Each waist arm of our walking exoskeleton is an aluminium box tube, and the leg bolts on near its open front end. Design what goes inside that end.

The tube measures 76.2 × 19.05 mm outside with 2 mm walls, so 72.2 × 15.05 mm inside. It is straight for 114 mm from the end. Four M6 screws enter through 6.6 mm holes in one wide wall only, at 13.5 and 78.5 mm from the end and 28 mm either side of the centre line. They reach 13 mm past that wall's outer face. The opposite wall stays whole.

The hip drive puts up to 100 N m on this screw group, in the plane of the wide wall and in both directions. Tightening must not dent the tube, and the end must be shut. Keep it light, because it is worn. Twenty a year.

A 2 mm wall cannot hold M6 threads, and it would bow in under the screws. The plug supplies the threads and props the two wide walls apart.

It is milled from 6061-T6, 72.0 × 14.85 mm in section for a tube of nominal size. That leaves 0.1 mm all round for epoxy, which also spreads load into the tube. It is 85 mm long, ending 6.5 mm past the far screws and well before the bend. Extruded tube can be out by a few tenths of a millimetre, more than the gap takes up, so plugs of one fixed size would jam in some tubes and sit loose in others. Each tube is therefore measured inside before milling, where it is tightest over the plug's length. The program takes that width and depth, and makes the plug 0.2 mm smaller in both. Tube and plug are marked as a pair, which is little trouble at twenty a year.

Each screw is 42.9 mm from the middle of the group, so 100 N m puts 100,000/(4 × 42.9) = 583 N on each. The threads run through the full 14.85 mm depth, and the screws use nearly 11 mm of it.

Most of the middle does no work and is milled out. What stays is a 4 mm end wall that shuts the tube, a 4 mm rail along each narrow side, and metal reaching 6.5 mm round each thread. Inner corners have 4.5 mm radii for a stout cutter.

CAD program (FreeCAD, mm):

```python
"""Front arm plug."""

import FreeCAD as App
import Part
from FreeCAD import Vector

ARM_H, ARM_T, ARM_WALL = 76.2, 19.05, 2  # 3 x 3/4 inch box tube, since the pelvis bears the hips' torque in torsion
ARM_INSIDE = ARM_H - 2 * ARM_WALL, ARM_T - 2 * ARM_WALL  # nominal: put in the measured width and depth of each plug's own tube
ARM_FRONT = 46
ARM_GAUGE = 56
ARM_SCREWS = [(x, y * ARM_GAUGE / 2) for x in (-32.5, 32.5) for y in (-1, 1)]
ARM_PLUG_GAP, ARM_PLUG_RAIL, ARM_PLUG_BOSS = 0.1, 4, 13  # the gap is for epoxy


def shifted(points, dx=0, dy=0):
    return [(x + dx, y + dy) for x, y in points]


def holes(part, points, d, z0, z1):
    """Round holes in the part, between two heights."""
    return part.cut([Part.makeCylinder(d / 2, z1 - z0, Vector(x, y, z0)) for x, y in points])


ARM_PLUG_W, ARM_PLUG_T = (size - 2 * ARM_PLUG_GAP for size in ARM_INSIDE)
FRONT_PLUG_THREADS = shifted(ARM_SCREWS, dx=ARM_FRONT)
threads = FRONT_PLUG_THREADS

length = max(threads)[0] + ARM_PLUG_BOSS / 2
back_end = min(threads)[0] + ARM_PLUG_BOSS / 2
front_start = length - ARM_PLUG_BOSS
rail_y = ARM_PLUG_W / 2 - ARM_PLUG_RAIL
boss_y = (ARM_GAUGE - ARM_PLUG_BOSS) / 2

half = [
    (0, ARM_PLUG_W / 2),
    (length, ARM_PLUG_W / 2),
    (length, boss_y),
    (front_start, boss_y),
    (front_start, rail_y),
    (back_end, rail_y),
    (back_end, boss_y),
    (ARM_PLUG_RAIL, boss_y),
]
points = half + [(x, -y) for x, y in reversed(half)]
outline = Part.makePolygon([Vector(x, y, -ARM_PLUG_T / 2) for x, y in points + points[:1]])
plug = Part.Face(outline).extrude(Vector(0, 0, ARM_PLUG_T))

# all upright edges but the four outer corners
inner = [e for e in plug.Edges if e.BoundBox.ZLength > ARM_PLUG_T / 2 and abs(e.CenterOfMass.y) < ARM_PLUG_W / 2 - 1]
plug = plug.makeFillet(4.5, inner)
plug = holes(plug, threads, 6, -ARM_T, ARM_T)

result = plug
Part.show(result)
```
